We need the short upright tube that joins a camera adapter to the side arm of a microscope.

Datum: the flat roof of the arm, and the vertical light axis through it.
- Roof: 3 mm thick, with a 24 mm light hole and two 3.4 mm screw holes, 18 mm to the left and right of the axis, reached from below.
- The adapter's flange must rest 45 mm above the roof, or the camera is out of focus.
- The adapter's spigot is 34.95 mm in diameter and reaches 18 mm down. It has a groove with a 45° lower flank. An M4 x 8 cone-point set screw from the rear, 4.5 mm below the flange, presses on that flank. When tight, its point is 16 mm from the axis.
- With the screw loose, the camera can be turned by hand.
- Adapter and camera weigh about 0.55 kg.
- The outside is wiped with 70% ethanol.
- Make 2,000 a year.

The length is the important size: the top face stands 45 mm above the foot, and that sets the camera's focus. Both faces are square to one axis, so the sleeve is turned from 6061 bar and then painted, on the outside only. The bore, both end faces and the threads are masked: a coat of just 0.03 mm would make the bore 0.06 mm narrower, and the spigot would no longer go in.

The bore has two steps. The upper 23 mm are 35 mm wide and take the adapter's spigot with 0.05 mm of play. The spigot is 18 mm long, so it cannot touch bottom before its flange rests on the top.

Below that, the bore narrows to 24 mm, like the hole in the roof. This leaves a foot ring 11 mm wide for the two M3 threads, 7 mm deep. With 35 mm right through, threads 18 mm from the axis would break into the bore.

The body is 48 mm across and grows to a 56 mm collar at the top. There the set screw's outer end, 24 mm from the axis, lies 4 mm below the surface instead of level with it.

The model, in OpenSCAD:

```openscad
// Port sleeve.

$fn = 96;

SLEEVE_H = 45;
PORT_BORE = 35;
SLEEVE_SCREWS = [[-18, 0], [18, 0]];
ADAPTER_NECK = 31;
PITCH = 0.5; // M3
eps = 0.01;

// Revolves a closed outline of [diameter, height] about Z.
module turned(profile) {
    rotate_extrude()
        polygon([for (p = profile) [p[0] / 2, p[1]]]);
}

// A hole down from the origin, open at the top.
module hole(d, depth) {
    translate([0, 0, -depth])
        cylinder(d = d, h = depth + eps);
}

module tapped(d, depth) {
    hole(d, depth);
    hole(d - PITCH, depth + 3 * PITCH);
}

difference() {
    turned([
        [24, 0], [46, 0], [46, 0.8], [48, 0.8], [48, 35], [56, 36],
        [56, SLEEVE_H - 0.6], [54.8, SLEEVE_H],
        [PORT_BORE, SLEEVE_H], [PORT_BORE, 22], [24, 22]
    ]);

    for (p = SLEEVE_SCREWS)
        translate(p)
            rotate([180, 0, 0])
                tapped(3, 7);

    // Port clamp screw, in from the rear
    translate([0, 0, SLEEVE_H - 4.5])
        rotate([-90, 0, 0])
            translate([0, 0, ADAPTER_NECK / 2 + 0.5 + 12])
                hole(4, 12);
}
```
